In a dry vacuum pump, one ball bearing fixes the rotor endwise to within hundredths of a millimetre, and this part clamps that bearing's outer ring in its cover. Measured from the bearing's outer end face, which is flush with the cover, the outer ring spans 43 to 62 mm across, the inner ring turns inside it, and three M5 threads lie on a 75 mm circle; a rotating 38 mm fan hub passes through the middle to the inner ring and widens 7.2 mm out, and a housing with an 88 mm bore is later slid over the part. Rotor and fan, about 15 kg, push on it with 150 N if the pump is stood on end; the place is hot and dusty, and 3,000 are needed a year.

Clamping force must reach the bearing and not be lost on the cover. Ring and cover are flush, so the cap has a raised land, 61 mm across and 0.5 mm high, that bears on the outer ring only. The rim stays 0.5 mm clear of the cover.

Inside 54 mm the face is cut back by 1 mm, which keeps it off the turning inner ring. The 40 mm bore leaves 1 mm all round the fan's hub: enough to run free, and narrow enough to hold back coarse dust.

The outside is 86 mm, so the housing's 88 mm bore passes over it. At 6 mm thick, the cap ends 1.2 mm short of the place where the hub widens. Three 5.5 mm holes take the M5 screws; 150 N endwise is only 50 N for each.

All of this is a plain round profile, so it is turned in cast iron and drilled, and needs no pattern.

CAD program (CadQuery, mm):

```python
"""Drive cap. Clamps the locating bearing's outer ring; its rim stays clear of the cover."""

import cadquery as cq

BEARING_OD = 62
CAP_D = 86
CAP_T = 6
CAP_CIRCLE = 75
CAP_RECESS = 54
CAP_BORE = 40
CAP_DRAW = 0.5

cap = (
    cq.Workplane("XZ")
    .polyline([
        (CAP_RECESS / 2, 0),
        (BEARING_OD / 2 - 0.5, 0),
        (BEARING_OD / 2 - 0.5, CAP_DRAW),
        (CAP_D / 2, CAP_DRAW),
        (CAP_D / 2, CAP_T),
        (CAP_BORE / 2, CAP_T),
        (CAP_BORE / 2, 1),
        (CAP_RECESS / 2, 1),
    ])
    .close()
    .revolve(360, (0, 0), (0, 1))
    .copyWorkplane(cq.Workplane("XY", origin=(0, 0, CAP_T)))
    .polarArray(CAP_CIRCLE / 2, 0, 360, 3)
    .hole(5.5)
)

result = cap
```
